Cover the electronics at the end of a robot's shoulder joint. The origin lies on the joint axis, in the plane of the housing's rim, with z outward. The rim slopes by 10°, rising toward +x. Its lip is 153.2 mm across. A soft seal lies on it and works at a gap of 2 mm.

Four steel pillars stand inside on a 130 mm circle, the first at 45°, with M4 threads and their tops at z 18.1. A circuit board, 138 mm across, has its upper face at z −6.9; leave 25 mm free above it. M4 screws with 7 mm heads, on nylon sealing washers 8 mm across and 0.5 mm thick, should not stand out where sleeves could catch.

The cover carries no working load but gets knocked, splashed with coolant and wiped. The board behind it carries 48 V and high currents, so it must not feed a fire. Fitters take it off for every service. We fit 2,000 a year.

A deep, closed shape with bosses, 2,000 times a year, suits injection moulding. PC-ABS takes knocks, and its V0 grade stops burning by itself.

The wall is 3 mm with 1.5° of draft. The roof's underside lies 24.5 mm above the rim's centre, clear of the board's space. Four bosses reach down from it and rest on the pillars, so the screws press on steel and the seal's gap doesn't depend on how hard they are tightened. Each screw sits in a well 8.6 mm wide, over a floor of 2.5 mm, and stays below the outer face. The well has room for the washer, which keeps coolant out of the screw's hole.

At the rim the wall widens into a bead that reaches 1.2 mm down over the housing's lip, with 0.5 mm of play all round. Splash has to turn a corner before it meets the seal. The bead's root is rounded by half the wall, as a knock on the edge bends it there.

The end face has straight grooves 2 mm deep, and the roof keeps 3 mm under them.

The model, in CadQuery:

```python
"""Large cap. z = 0 is the housing's front face, 152.5 mm below the brief's origin; the axes point the same way."""

import math
import cadquery as cq

CLEARANCE = {2: 2.4, 2.5: 2.9, 3: 3.4, 4: 4.5, 5: 5.5, 6: 6.6, 8: 9, 10: 11}
COUNTERBORE = {2.5: 5, 3: 6, 4: 8, 5: 10, 6: 11}
PLATE_RISE = 4
BOARD_THICK = 1.6


class HEAVY_TAIL:
    wall, plate = 13, 3


class LARGE:
    """The sizes of a drive, with the heights of its stack over the housing's front face."""
    tail = HEAVY_TAIL
    main_deep, spline_wide, cup_long = 15, 14, 24
    seal, shoulder, bearing = (50, 65, 8), 2, (50, 65, 7)
    stack, overhang = 25, 6.5
    pillar_pcd, pillars, pillar = 130, (45, 135, 225, 315), 4

    cup_z = main_deep - 1
    spline_z = cup_z + cup_long
    wall_z = spline_z + spline_wide
    bearing_z = wall_z + seal[2] + shoulder
    motor_z = bearing_z + bearing[2]
    stack_z = motor_z + 1 + overhang
    deck_z = stack_z + stack + 1
    tail_z = deck_z + overhang
    carrier_z = tail_z + tail.wall
    plate_z = carrier_z + PLATE_RISE


class LARGE_SHELL:
    drive = LARGE
    barrel, front, rim, slant, top = 152, 84, 68.5, 10, 98
    cap, wall, fins, board_rise, cap_rise = 148, 3, 6.5, 15, 25


FLARE = 0.6
CAP_PLAY = 1
SKIRT, SKIRT_DROP, BEAD_HIGH = 1.4, 1.2, 4.7  # the cap's bead, which reaches over the housing's lip
CAP_DRAFT, FIN_HIGH, FIN_WIDE, WELL_FLOOR = 1.5, 2, 2, 2.5
GASKET_GAP = 2


def tan(angle):
    return math.tan(math.radians(angle))


def on_pillars(d, z, r):
    """Places at radius r in line with the pillars, turned with them."""
    return cq.Workplane("XY", origin=(0, 0, z)).polarArray(r, d.pillars[0], 360, len(d.pillars))


def cones(d, z, bottom_r, top_r, high):
    """A cone over each pillar."""
    cone = cq.Solid.makeCone(bottom_r, top_r, high)
    return on_pillars(d, z, d.pillar_pcd / 2).eachpoint(lambda place: cone.moved(place), True)


def rim_plane(h, rise=0):
    return cq.Plane((0, 0, h.front + h.rim + rise), (1, 0, tan(h.slant)), (-tan(h.slant), 0, 1))


def on_rim(h, d, rise):
    """The ellipse in which a cylinder of diameter d meets the slanted rim."""
    return cq.Workplane(rim_plane(h, rise)).ellipse(d / 2 / math.cos(math.radians(h.slant)), d / 2).val()


def board_z(h):
    return h.drive.plate_z + h.drive.tail.plate + h.board_rise


def cap_seat(h):
    return board_z(h) + BOARD_THICK + h.cap_rise


def cap_wall(h, inset, z):
    return h.cap - 2 * inset - 2 * (z - h.front - h.rim) * tan(CAP_DRAFT)


def cap_mouth(h):
    return h.barrel + 2 * FLARE + CAP_PLAY


def cap_well(d):
    return COUNTERBORE[d.pillar] + 0.6


def cap_body(h, inset, top, radius):
    """A drafted round body with a rounded top, cut off at the skirt's slanted edge."""
    low = h.front + h.rim - h.barrel / 3
    below = cq.Workplane(rim_plane(h, -SKIRT_DROP)).rect(3 * h.cap, 3 * h.cap).extrude(-h.cap)
    return (
        cq.Workplane("XZ")
        .polyline([(0, low), (cap_wall(h, inset, low) / 2, low), (cap_wall(h, inset, top) / 2, top), (0, top)])
        .close()
        .revolve(360, (0, 0, 0), (0, 1, 0))
        .faces(">Z").edges().fillet(radius)
        .cut(below)
    )


def cap_outside(h):
    """The cap as the cavity forms it: a solid down to the skirt's edge."""
    d, top = h.drive, h.front + h.top
    bead, well = cap_mouth(h) + 2 * SKIRT, cap_well(d)
    seat = cap_seat(h) + WELL_FLOOR
    rim = rim_plane(h)

    skirt = cq.Solid.makeLoft(
        [on_rim(h, bead, -SKIRT_DROP), on_rim(h, bead - 0.2, BEAD_HIGH - 1), on_rim(h, h.cap - 2, BEAD_HIGH + 2)], True)
    cap = (
        cap_body(h, 0, top, h.wall)
        .union(skirt)
        .edges()
        .filter(lambda e: all(BEAD_HIGH - 0.5 < rim.toLocalCoords(e.positionAt(u)).z < BEAD_HIGH + 2 for u in (0, 0.5, 1)))
        .fillet(h.wall / 2)  # the bead's root
    )

    profile = (
        cq.Sketch()
        .rarray(h.fins, 1, 2 * int((h.cap / 2 - h.wall - 2) / h.fins), 1)
        .trapezoid(h.fins - FIN_WIDE + 0.6, FIN_HIGH + 1, 84, angle=180)
    )
    grooves = (
        cq.Workplane("XZ", origin=(0, 0, top - FIN_HIGH / 2 + 0.5))
        .placeSketch(profile)
        .extrude(h.cap, both=True)
        .cut(cones(d, top - 2 * FIN_HIGH, well / 2 + 1.8, well / 2 + 1.2, 4 * FIN_HIGH))
    )
    wells = cones(d, seat, well / 2, well / 2 + (top + 1 - seat) * tan(CAP_DRAFT), top + 1 - seat)
    holes = on_pillars(d, seat, d.pillar_pcd / 2).circle(CLEARANCE[d.pillar] / 2).extrude(-WELL_FLOOR)
    return cap.cut(grooves).cut(wells).cut(holes)


def cap_inside(h):
    """The room in the cap, with the bosses that stand on the pillars"""
    d = h.drive
    roof, seat, boss = h.front + h.top - h.wall - FIN_HIGH, cap_seat(h), cap_well(d) + 3

    # the bosses, tied to the wall
    posts = (
        on_pillars(d, seat, d.pillar_pcd / 2 + 10)
        .slot2D(20 + boss, boss)
        .extrude(roof + 1 - seat, taper=-CAP_DRAFT)
    )
    mouth = cq.Solid.makeLoft(
        [on_rim(h, cap_mouth(h) + 0.2, -SKIRT_DROP), on_rim(h, cap_mouth(h), GASKET_GAP)], True)
    return cap_body(h, h.wall, roof, 1).cut(posts).union(mouth)


h = LARGE_SHELL

result = cap_outside(h).cut(cap_inside(h))
```
